A worm gear turns a water monitor, and its shaft comes out of the housing to a handwheel. This part closes that end, holds the bearing in place and keeps spray out.

Depths are from the housing's end face:

- Housing bore 31.98 mm. Three M4 threads on a 42 mm circle; the round face is 52 mm across.
- Bearing 6002, outer ring 32 mm, its face 18 mm deep. A shim, 22 by 32 mm and nominally 0.5 mm thick, lies on it; 0.05 mm of end float must remain.
- Shaft: 11.95 mm, turning at up to 216 rpm.
- Seal: a bought lip seal 12 x 26 x 7.
- Thrust from the worm: up to 2.2 kN outward.
- Constant spray; 400 a year.

Thrust and sealing share one axis, so the part is turned in one piece from 6061-T6 and anodised against the spray.

Its spigot is 31.92 mm across and centres in the housing's bore. It is 17.45 mm long: 18 mm, less the 0.5 mm shim and 0.05 mm of float. The spigot's end, less its 0.5 mm chamfer, is a ring 2.5 mm wide that bears on the shim over the bearing's outer ring. With 2.2 kN on 220 mm² it sees 10 MPa, and each of the three M4 screws takes about 0.7 kN.

The lip seal is pressed into the spigot's 26 mm bore against a floor 10 mm thick. It lies behind the floor, so the 12.2 mm shaft hole, 0.13 mm clear all round, keeps direct spray off the lip. The flange is 52 by 6 mm, flush with the housing. It is set in sealant, as the bare joint would let spray in.

The part in CadQuery (millimetres):

```python
"""Worm cap. z = 0 is the housing's end face, and z points out of the housing.

TUNNEL, the two ends of the housing's bore, and WORM_SEAT, the bearing's outer face, count from the worm's middle."""

import cadquery as cq

TUNNEL = (-58, 54)
WORM_SEAT = 40
WORM_CAP_PCD = 42
WORM_SHIM, WORM_FLOAT = 0.5, 0.05  # both ends of the tunnel are faced, and the shim is picked to leave this end float
WORM_SEAL = (26, 7)
WORM_CAP_FLOOR = -4

spigot = TUNNEL[0] + WORM_SEAT + WORM_SHIM + WORM_FLOAT
cap = (
    cq.Workplane("XZ")
    .polyline([
        (12.2 / 2, 6),
        (52 / 2 - 1, 6),
        (52 / 2, 6 - 1),
        (52 / 2, 0),
        (31.92 / 2, 0),
        (31.92 / 2, spigot + 0.5),
        (31.92 / 2 - 0.5, spigot),
        (WORM_SEAL[0] / 2, spigot),
        (WORM_SEAL[0] / 2, WORM_CAP_FLOOR),
        (12.2 / 2, WORM_CAP_FLOOR),
    ])
    .close()
    .revolve(360, (0, 0), (0, 1))
    .faces(">Z")
    .workplane(origin=(0, 0, 0))
    .polarArray(WORM_CAP_PCD / 2, 0, 360, 3)
    .hole(4.5, 6)
)

result = cap
```
